A robot that grinds stone wet has a hollow forearm, open at the side. This piece closes one side, protects the motor leads behind it and carries a conduit guide outside.

Positions are from the wrist's bend axis, in mm, backwards along the forearm and up or down.

- Forearm face: flat, 126 high, ending in a radius of 63 round the axis; its back edge is at 414, with corners of 42.
- M4 threads, 10 deep: at 120, 240 and 360 back, each 57.5 up and down; at 408.5 back on the centre line; and at radius 57.5 above, below and ahead of the axis.
- A flat gasket, about 10 wide, follows the edge.
- Leads need 16 of room beyond the face. Where they pass the guide, they keep within 15 of the centre line.
- The guide is a block 22 × 58, held by two M5 screws 290 back, 23 up and down, which reach 7 into this piece.
- Slurry, hosing down and knocks in transport. 200 a year.

A shallow shell 477 mm long with a curved outline suits a sand casting in A356 at 200 a year; only the joint face, screw seats and holes are machined. The sides have 1.5° of draft.

The shell is 21 high with a 3.5 roof, which leaves 17.5 inside for the leads. Its outer edge is rounded by 10, so knocks glance off. The rim is 10.5 wide, to back the gasket.

The ten screws sit only 5.5 from the edge. Their heads lie in notches 8 wide, on seats 8 above the joint. Such a notch would leave little more than 1 mm of wall towards the hollow, so a 16 mm boss stands behind each and brings it to 3.7.

The guide's screws need more thread than the roof has. Two 14 mm bosses reach 14 down from the outer face and take blind M5 threads 9 deep, so no slurry gets in through them. Under them only 7 of room is left, but they start 16 from the centre line, so the leads pass between them.

The part in FreeCAD (millimetres):

```python
"""Lead cover. x runs forwards along the forearm, with the wrist's bend axis at x = 850; y runs down; z runs outwards from the joint face at z = 0."""

import math
import FreeCAD as App
import Part
from FreeCAD import Vector

FOREARM_LENGTH = 850
DRAFT = 1.5
PITCH = {2.5: 0.45, 3: 0.5, 4: 0.7, 5: 0.8, 6: 1, 8: 1.25, 10: 1.5, 12: 1.75, 13.16: 1.337, 14: 2, 15: 1, 16: 2, 16.66: 1.337, 20: 2.5, 24: 3, 25: 1.5, 32: 1.5}  # 13.16 is G1/4, 16.66 is G3/8
CLEARANCE = {2.5: 2.9, 3: 3.4, 4: 4.5, 5: 5.5, 6: 6.6, 8: 9, 10: 11, 12: 13.5, 16: 18, 20: 22}
DRILL_POINT = 140
Z = Vector(0, 0, 1)


def polar(r, angle):
    return r * math.cos(math.radians(angle)), r * math.sin(math.radians(angle))


def tapped(x, y, z, m, depth):
    """A blind tapped hole that goes down from z."""
    r, drill = m / 2, round(m - PITCH[m], 2) / 2
    drill_depth = depth + 3 * PITCH[m]
    point = drill / math.tan(math.radians(DRILL_POINT / 2))
    profile = [(0, 0), (r, 0), (r, -depth), (drill, -depth), (drill, -drill_depth), (0, -drill_depth - point), (0, 0)]
    face = Part.Face(Part.makePolygon([Vector(u, 0, w) for u, w in profile]))
    return face.revolve(Vector(0, 0, 0), Z, 360).translated(Vector(x, y, z))


FORE_BACK = 436
FORE_HALF = 63
FORE_CORNER = 42
COVER_HEIGHT, COVER_WALL, COVER_RIM, COVER_EDGE = 21, 3.5, 10.5, 10
COVER_EDGE_SCREW = FORE_HALF - 5.5
COVER_SCREWS = [(x, z) for x in (490, 610, 730) for z in (COVER_EDGE_SCREW, -COVER_EDGE_SCREW)] + [(FORE_BACK + 5.5, 0)] + [(FOREARM_LENGTH + u, v) for u, v in (polar(COVER_EDGE_SCREW, a) for a in (90, 0, -90))]
COVER_SEAT, COVER_NOTCH, COVER_OUTWARD = 8, 8, [90, -90] * 3 + [180, 90, 0, -90]  # the screws' heads lie in notches
COVER_BOSS, COVER_BOSS_FILLET = 16, 3  # cast inside, behind each notch
TOOL_CLAMP_X, TOOL_CLAMP_BOSS = 560, (14, 14)  # conduit guide on this cover: its x, and its bosses' diameter and reach
CLAMP_SCREWS = (-23, 23)


def boss(x, y, z, d, height, edge=0):
    """A drafted round boss on a casting, which hangs down from z."""
    tip = d / 2 - height * math.tan(math.radians(DRAFT))
    shape = Part.makeCone(tip, d / 2, height, Vector(x, y, z - height), Z)
    if edge:
        shape = shape.makeFillet(edge, [e for e in shape.Edges if e.CenterOfMass.z < z - height + 0.01])
    return shape


def fore_outline(inset, z):
    """The forearm's side, which its covers share."""
    h, corner, back = FORE_HALF - inset, FORE_CORNER - inset, FORE_BACK + inset
    u, v = back + corner, h - corner
    k = corner * math.sqrt(0.5)
    return Part.Wire([
        Part.LineSegment(Vector(u, -h, z), Vector(FOREARM_LENGTH, -h, z)).toShape(),
        Part.Arc(Vector(FOREARM_LENGTH, -h, z), Vector(FOREARM_LENGTH + h, 0, z), Vector(FOREARM_LENGTH, h, z)).toShape(),
        Part.LineSegment(Vector(FOREARM_LENGTH, h, z), Vector(u, h, z)).toShape(),
        Part.Arc(Vector(u, h, z), Vector(u - k, v + k, z), Vector(back, v, z)).toShape(),
        Part.LineSegment(Vector(back, v, z), Vector(back, -v, z)).toShape(),
        Part.Arc(Vector(back, -v, z), Vector(u - k, -v - k, z), Vector(u, -h, z)).toShape(),
    ])


def fore_block(inset, z0, z1, draft, edge):
    """A drafted block on the forearm's outline, with its top edge rounded."""
    lean = (z1 - z0) * math.tan(math.radians(draft))
    block = Part.makeLoft([fore_outline(inset, z0), fore_outline(inset + lean, z1)], True, True)
    return block.makeFillet(edge, [e for e in block.Edges if e.CenterOfMass.z > z1 - 0.01])


def side_cover_form():
    return fore_block(0, -2, COVER_HEIGHT, DRAFT, COVER_EDGE)


def side_cover_room():
    room = fore_block(COVER_RIM, -2, COVER_HEIGHT - COVER_WALL, 2, 4)
    for v in CLAMP_SCREWS:
        room = room.cut(boss(TOOL_CLAMP_X, v, COVER_HEIGHT - 1, TOOL_CLAMP_BOSS[0], TOOL_CLAMP_BOSS[1] - 1, 2))
    for (u, v), angle in zip(COVER_SCREWS, COVER_OUTWARD):
        # the cone's seam is turned outwards, clear of the room
        post = boss(u, v, COVER_HEIGHT, COVER_BOSS, COVER_HEIGHT + 2).rotated(Vector(u, v, 0), Z, angle)
        room = room.cut(post)
        # the edges where the boss meets the walls and the ceiling
        edges = [e for e in room.Edges if e.CenterOfMass.z > 0
                 and all(math.hypot(p.X - u, p.Y - v) < COVER_BOSS / 2 + 0.01 for p in e.Vertexes)]
        room = room.makeFillet(COVER_BOSS_FILLET, edges)
    return room


def notch(x, y, angle):
    """Room for a screw's head, open outwards."""
    r, length = COVER_NOTCH / 2, 16
    wire = Part.Wire([
        Part.Arc(Vector(0, r, 0), Vector(-r, 0, 0), Vector(0, -r, 0)).toShape(),
        Part.LineSegment(Vector(0, -r, 0), Vector(length, -r, 0)).toShape(),
        Part.LineSegment(Vector(length, -r, 0), Vector(length, r, 0)).toShape(),
        Part.LineSegment(Vector(length, r, 0), Vector(0, r, 0)).toShape(),
    ])
    solid = Part.Face(wire).extrude(Vector(0, 0, COVER_HEIGHT))
    return solid.rotated(Vector(0, 0, 0), Z, angle).translated(Vector(x, y, COVER_SEAT))


def side_cover(*more):
    cover = side_cover_form().cut(side_cover_room())
    # machines the joint face
    cover = cover.cut(Part.makeBox(600, 200, 20, Vector(FORE_BACK - 50, -100, -20)))
    for (u, v), angle in zip(COVER_SCREWS, COVER_OUTWARD):
        cover = cover.cut(notch(u, v, angle))
        cover = cover.cut(Part.makeCylinder(CLEARANCE[4] / 2, COVER_SEAT, Vector(u, v, 0)))
    for hole in more:
        cover = cover.cut(hole)
    return cover


result = side_cover(*[tapped(TOOL_CLAMP_X, v, COVER_HEIGHT, 5, 9) for v in CLAMP_SCREWS])
Part.show(result)
```
